The last gear of a lift gearbox turns the shaft of the chain sprocket. We need two a year.

Its shaft is 12 mm hexagon bar. The driving pinion has 18 teeth of module 1.25 with a 20 degree pressure angle, is steel and 13 mm wide, and runs at a centre distance of 55 mm. Along the shaft there are 11 mm between a spacer and a bearing's inner ring. The nearest fixed post is 49 mm from the shaft's axis.

Peak torque is 20 N m, in either direction, at up to 400 rpm. The gearbox is open and greased, and runs for some minutes at a time. It rides on a vehicle with a tight mass limit.

The centre distance fixes the teeth: 2 x 55 / 1.25 - 18 = 70. The tip diameter is 90 mm, which passes the nearest post with 4 mm to spare.

At 20 N m the tooth force is 20 / 0.04375 = 460 N. On a face of 10.8 mm, with a form factor of about 0.43, the root stress is near 80 MPa. 7075-T6 aluminium carries that easily at a third of steel's mass. Wear is the price, and short running times with grease make it acceptable.

The blank is turned, the 12.1 mm hexagon is broached, and the teeth are hobbed. A hexagon needs no key. The width leaves 0.2 mm of the 11 mm free, so the bearings are not squeezed.

Six 18 mm holes on a 26 mm radius lighten the web. They leave 8 mm between holes and about 7 mm under the tooth roots.

CAD program (CadQuery, mm):

```python
"""Output gear."""

import math
import cadquery as cq

HEX = 12
HEX_PLAY = 0.1
MODULE = 1.25
BACKLASH = 0.08
FINAL_TEETH = 70
FINAL_W = 11


def polar(r, angle):
    return r * math.cos(math.radians(angle)), r * math.sin(math.radians(angle))


def tooth_half_angle(r, teeth, module):
    """Half the angle that a 20 degree involute tooth takes at radius r."""
    pressure = math.radians(20)
    roll = math.acos(min(module * teeth / 2 * math.cos(pressure) / r, 1))
    thick = module * math.pi / 2 - BACKLASH
    return math.degrees(thick / (module * teeth) + math.tan(pressure) - pressure - math.tan(roll) + roll)


def spur_teeth(teeth):
    """A spur gear's outline, with a tooth on +x."""
    tip = MODULE * (teeth / 2 + 1)
    root = tip - 2.25 * MODULE
    middle = (root + tip) / 2
    foot, waist, crest = [tooth_half_angle(r, teeth, MODULE) for r in (root, middle, tip)]
    step = 360 / teeth
    outline = cq.Workplane("XY").moveTo(*polar(root, -foot))
    for a in (k * step for k in range(teeth)):
        outline = (
            outline
            .threePointArc(polar(middle, a - waist), polar(tip, a - crest))
            .threePointArc(polar(tip, a), polar(tip, a + crest))
            .threePointArc(polar(middle, a + waist), polar(root, a + foot))
            .threePointArc(polar(root, a + step / 2), polar(root, a + step - foot))
        )
    return outline.close()


teeth = FINAL_TEETH
width = FINAL_W - 0.2
holes = (26, 18)

bore = (
    cq.Workplane("XY")
    .polygon(6, (HEX + HEX_PLAY) / math.cos(math.radians(30)))
    .extrude(width)
)
lightening = (
    cq.Workplane("XY")
    .polarArray(holes[0], 0, 360, 6)
    .circle(holes[1] / 2)
    .extrude(width)
)

result = spur_teeth(teeth).extrude(width).cut(bore).cut(lightening)
```
